The ratings and markings of an indoor electricity meter are printed on a plate that lies on its flat display frame, behind a clear cover, where nobody touches it. The frame's face is 99.8 x 38.2 mm, and the cover leaves 0.3 mm in front of it. From the face's centre, the plate must leave free a display opening of 52.6 x 18 mm at x -21.4, y 4.3, a 3.2 mm LED hole at x 45.6, y 4.7, and a button opening of 4.1 x 8.8 mm at x 45.6, y -2. Yearly need: 40,000.

With 0.3 mm of room and no load, a printed polyester film 0.2 mm thick is enough. It is stuck to the frame and die-cut, which suits a flat outline at this volume.

The film is 38 mm high, so 0.1 mm of frame shows along each long edge and nothing overhangs. Its width follows from the openings. Outside the display opening and outside the button only about 2.2 mm of frame is left, and film strips that narrow would stretch or lift when peeled and laid. I therefore end the film at 95.4 mm, level with the display opening's outer edge, and let both cut-outs run out through the sides.

The LED and button share one notch, 5.1 mm deep and 14 mm high, because only 0.7 mm of frame separates their openings. It clears them by at least 0.6 mm, which allows for placing by hand. One inner corner of the notch has a 2 mm radius.

The display cut-out has the same allowance. If it were exactly as large as its opening, a film laid too far left, up or down would cover a strip of the opening as wide as the error. The cut-out's top, bottom and inner edges therefore each lie 0.6 mm outside the opening, which makes it 53.2 x 19.2 mm. Its outer side is open and needs no allowance, so the film's width stays as it is.

The part in CadQuery (millimetres):

```python
"""Nameplate."""

import cadquery as cq

CORNER = 2
PLATE_W = 95.4
PLATE_H = 38
FILM = 0.2
WINDOW_AT, WINDOW = (-21.4, 4.3), (52.6, 18)  # the frame's display opening
PLACING = 0.6  # allowance around it for placing by hand
KEY_NOTCH = (10.2, 14)

window = (
    cq.Workplane("XY")
    .moveTo(*WINDOW_AT)
    .rect(WINDOW[0] + 2 * PLACING, WINDOW[1] + 2 * PLACING)  # runs out through the film's side
    .extrude(FILM)
)
key_notch = cq.Workplane("XY").moveTo(PLATE_W / 2, 0).rect(*KEY_NOTCH).extrude(FILM)

plate = (
    cq.Workplane("XY")
    .rect(PLATE_W, PLATE_H)
    .extrude(FILM)
    .cut(window)
    .cut(key_notch)
    .edges("|Z")
    .edges(
        cq.selectors.NearestToPointSelector(
            ((PLATE_W - KEY_NOTCH[0]) / 2, KEY_NOTCH[1] / 2, FILM / 2)
        )
    )
    .fillet(CORNER)
)

result = plate
```
